This flat plate lies between the chassis of a small indoor robot and its body shell, which is 200 mm wide with R16 front corners and runs from y -117 to 108, with a 3 mm rear panel behind it (datum midway between the wheels, x left, y rearward). It has to clear sixteen M3 button heads, 5.7 across and 1.65 high, at x ±48 and ±58, y ±56 and ±84; M3 screws at (±73, 36), (±73, 94), (±58, ±36) and (±72, -109.5); 4.2 mm posts at (±45, ±43); shell pegs 4 across and 4 long at (±92, 104.25); grommet lips 16 across and 1.5 high at (±12, ±70) and (-68, 15); and the chassis's 64 x 44 central opening and 24 x 5 air slots at y -98, x -32, 0 and 32. The chassis stops short of the screws at (±72, -109.5), so their heads, 5.5 across, bear on the plate from below; hexagon spacers, 5.5 across flats, stand on it at (±58, ±36). The screws at x ±73 clamp through it with up to 120 N each, and we need 50 a year.

The plate is flat and full of holes, so I laser-cut it from acrylic sheet, with no tooling. It is squeezed between flat faces and carries the clamp load in compression. At the two front screws and the four spacers those faces are too narrow: 5.5 mm on a 4 mm hole leaves a ring of 0.75 mm, and only 0.25 mm on one side if the screw stands off centre, so the acrylic could crack there. At each of the six I therefore put an M3 washer, 7 across and 0.5 thick, between the head or spacer and the plate. The ring is then 1.5 mm wide, and still 0.9 mm on its narrow side with the screw 0.5 mm and the washer another 0.1 mm off centre. The washers lift the spacers by 0.5 mm, and take as much off the reach of all six screws.

I take 5 mm. The shell's 4 mm pegs then end 1 mm short of its underside, and the screw heads and grommet lips lie well below the top face, so what stands on the deck sits flat.

Acrylic cracks if a screw presses on the edge of its hole, so every hole has play: 4 mm for M3, 4.5 for the posts, 4.6 for the pegs, 6.5 for the button heads and 17 for the grommets. The central opening and air slots repeat those of the chassis.

The outline follows the shell with R16 at the front. It runs on to y 111, under the rear panel's edge, with R3 corners there.

The part in CadQuery (millimetres):

```python
"""Deck."""

import cadquery as cq

SIDES = (1, -1)
ACRYLIC_CLEAR = 4  # for M3; the front screws' heads and the spacers bear on washers 7 across
CLINCH_HOLE = {3: 4.2, 4: 5.4}
SLIP = 0.3
WHEELBASE = 140
WHEELS = {"front left": (1, -1, 1, 5), "front right": (-1, -1, -1, 20), "rear left": (1, 1, -1, 15), "rear right": (-1, 1, 1, 10)}
MOTOR_X = 66
MOTOR_SOCKET_X = 12
BRACKET_HOLE_IN = (8, 18)
BRACKET_HOLE_Y = 14
GROMMET_D = 16
BATTERY_LEAD = (-68, 15)
INLET_SLOT, INLET_Y, INLET_X = (24, 5), -98, (-32, 0, 32)
CHASSIS_WINDOW = (64, 44)
DECK_T = 5
SHELL_W = 200
FRONT = -117
REAR = 108
EDGE_R = 16
SHELL_BOSS = (72, -109.5)
POST_X = 92
POST_DEPTH = 7.5
DOWEL_D = 4
PANEL_T = 3
POLE_Y = 65
FOOT_SCREW_X = 73
FOOT_SCREW_Y = 29
BOARD_HOLES = (90, 86)
PILLARS = (116, 72)


def grid(across, along, centre=(0, 0)):
    return [(centre[0] + i * across / 2, centre[1] + j * along / 2) for j in SIDES for i in SIDES]


BRACKET_SCREWS = [(side * (MOTOR_X - inward), end * WHEELBASE / 2 + j * BRACKET_HOLE_Y) for side, end, _, _ in WHEELS.values() for inward in BRACKET_HOLE_IN for j in SIDES]
FOOT_SCREWS = [(side * FOOT_SCREW_X, POLE_Y + j * FOOT_SCREW_Y) for side in SIDES for j in SIDES]
CHASSIS_GROMMETS = [*grid(2 * MOTOR_SOCKET_X, WHEELBASE), BATTERY_LEAD]
SHELL_SCREWS = [(side * SHELL_BOSS[0], SHELL_BOSS[1]) for side in SIDES]
SHELL_DOWELS = [(side * POST_X, REAR - POST_DEPTH / 2) for side in SIDES]

w = SHELL_W / 2
window = cq.Workplane("XY").rect(*CHASSIS_WINDOW).extrude(DECK_T).edges("|Z").fillet(8)

deck = (
    cq.Workplane("XY")
    .polyline([(-w, FRONT), (w, FRONT), (w, REAR + PANEL_T), (-w, REAR + PANEL_T)])
    .close()
    .extrude(DECK_T)
    .edges("|Z and <Y")
    .fillet(EDGE_R)
    .edges("|Z and >Y")
    .fillet(3)
    .cut(window)
    .pushPoints(BRACKET_SCREWS)
    .circle(3.25)
    .cutThruAll()
    .pushPoints([*FOOT_SCREWS, *grid(*PILLARS), *SHELL_SCREWS])
    .circle(ACRYLIC_CLEAR / 2)
    .cutThruAll()
    .pushPoints(grid(*BOARD_HOLES))
    .circle(CLINCH_HOLE[3] / 2 + 0.15)
    .cutThruAll()
    .pushPoints(SHELL_DOWELS)
    .circle(DOWEL_D / 2 + SLIP)
    .cutThruAll()
    .pushPoints(CHASSIS_GROMMETS)
    .circle(GROMMET_D / 2 + 0.5)
    .cutThruAll()
    .pushPoints([(x, INLET_Y) for x in INLET_X])
    .slot2D(*INLET_SLOT)
    .cutThruAll()
)

result = deck
```
